A satellite receiver rides above a drone on a round rod 4 mm across, and this part stands that rod upright on the hub's top plate. The plate is 2.28 mm thick, with a 3.4 mm hole through which an 8 mm long M3 screw comes up from below on the rod's axis; the rod's lower end must sit 15 mm above the plate and stay there for good. In a 2 g manoeuvre the receiver pushes sideways with about 1 N, 190 mm above the plate, outdoors and with steady vibration, and we build 100 drones a year.

The sideways push makes 1 N x 190 mm = 0.19 N m at the plate. A flange 20 mm across gives a 10 mm lever from screw to edge, so the screw has to hold only 19 N against it.

Everything is round about one axis, which makes this a turned part in 6061, faced and tapped from below in a second set-up. The rod goes 18 mm deep, four and a half diameters, into a 4.1 mm bore. That leaves 0.05 mm a side for adhesive and keeps the rod straight while it cures.

The M3 thread is 7 mm deep and takes the 5.7 mm of screw that comes through the plate. About 7 mm of solid metal remains between its drilled hole and the rod's bore. The body is 13 mm across and 33 mm high with a chamfered top. It is anodised with the thread masked.

CAD program (OpenSCAD, mm):

```openscad
// Mast foot.

$fn = 96;

PITCH = 0.5;  // M3
SLIP = 0.1;  // a drilled hole round a bought pin or a stock bar
POST_THREAD = 7;
MAST_D = 4;
MAST_FOOT = [20, 3, 13, 33, 18];  // flange, its height, body, height, depth of the mast
eps = 0.01;

// A hole that goes down from the origin.
module drill(d, depth) {
    translate([0, 0, -depth])
        cylinder(d = d, h = depth + eps);
}

// Blind thread, with the tap drill two pitches deeper.
module tap(d, depth) {
    drill(d, depth);
    drill(d - PITCH, depth + 2 * PITCH);
}

module mast_socket(size) {
    flange = size[0];
    flange_h = size[1];
    body = size[2];
    height = size[3];
    depth = size[4];

    difference() {
        rotate_extrude()
            polygon([
                [0, 0],
                [flange / 2, 0],
                [flange / 2, flange_h],
                [body / 2, flange_h],
                [body / 2, height - 1],
                [body / 2 - 1, height],
                [0, height]
            ]);
        translate([0, 0, height])
            drill(MAST_D + SLIP, depth);
    }
}

difference() {
    mast_socket(MAST_FOOT);
    rotate([180, 0, 0])
        tap(3, POST_THREAD);
}
```
